The pinned ends of a subsea arm's boom cylinders need one bearing that fits all of them, 96 a year. Each sits in a 48 mm H7 steel bore and runs on a chromed pin of 39.92 mm; the lugs are 19, 38 and 51 mm wide, with one bearing in the narrow ones and two in the others. Grease comes through a 3 mm hole in the lug, at the middle of the bearing's length, or in the widest lug between the two bearings. Up to 53 kN falls on each, at slow swings of up to about 140°, in sea water.

A length of 19 mm fills the narrow lug, goes twice into the 38 mm one, and leaves a grease space between two in the widest. One size then serves every place.

The pressure is 52,800 / (40 × 19) = 69 MPa. That is high for a bush, so I choose phosphor bronze with grease, count on slow movement, and treat it as a wear part that can be pressed out.

It is turned to 48.05 mm outside for the press fit. The bore is made 40.11 mm, because pressing in closes it by about 0.05 mm.

A groove 3 mm wide and 0.8 mm deep runs round the back at mid-length, and four 2.5 mm holes lead from it to the pin. With the groove on the back, the bush can be pressed in at any angle and still meet the lug's grease hole, and the loaded bore loses only four small holes.

The part in OpenSCAD (millimetres):

```openscad
/* Eye bush. */

$fn = 96;

BUSH_PLAY = 0.06;
PRESS = 0.05;  // twice IT7
LEAD_IN = 0.5;
GREASE_GROOVE = [3, 0.8];  // width, depth

pin = 40;
bush = [48, 19];  // diameter, length
eps = 0.01;

// Half the section, with a lead-in chamfer on every corner.
module section(bore, outside, end) {
    inner = bore / 2;
    outer = outside / 2;
    polygon([
        [inner + LEAD_IN, 0],
        [outer - LEAD_IN, 0],
        [outer, LEAD_IN],
        [outer, end - LEAD_IN],
        [outer - LEAD_IN, end],
        [inner + LEAD_IN, end],
        [inner, end - LEAD_IN],
        [inner, LEAD_IN]
    ]);
}

// The grease runs round a groove in its back at z, and in through four holes.
module greased_bush(shaft, seat, end, z) {
    // The bore closes by the interference.
    bore = shaft + PRESS + BUSH_PLAY;
    outside = seat + PRESS;
    wide = GREASE_GROOVE[0];
    deep = GREASE_GROOVE[1];
    depth = (seat - shaft) / 2 + 1;

    difference() {
        rotate_extrude()
            difference() {
                section(bore, outside, end);
                translate([seat / 2 - deep, z - wide / 2])
                    square([deep + PRESS / 2 + eps, wide]);
            }
        for (a = [45 : 90 : 315])
            rotate([0, 0, a])
                translate([outside / 2 - depth, 0, z])
                    rotate([0, 90, 0])
                        cylinder(d = wide - 0.5, h = depth);
    }
}

greased_bush(pin, bush[0], bush[1], bush[1] / 2);
```
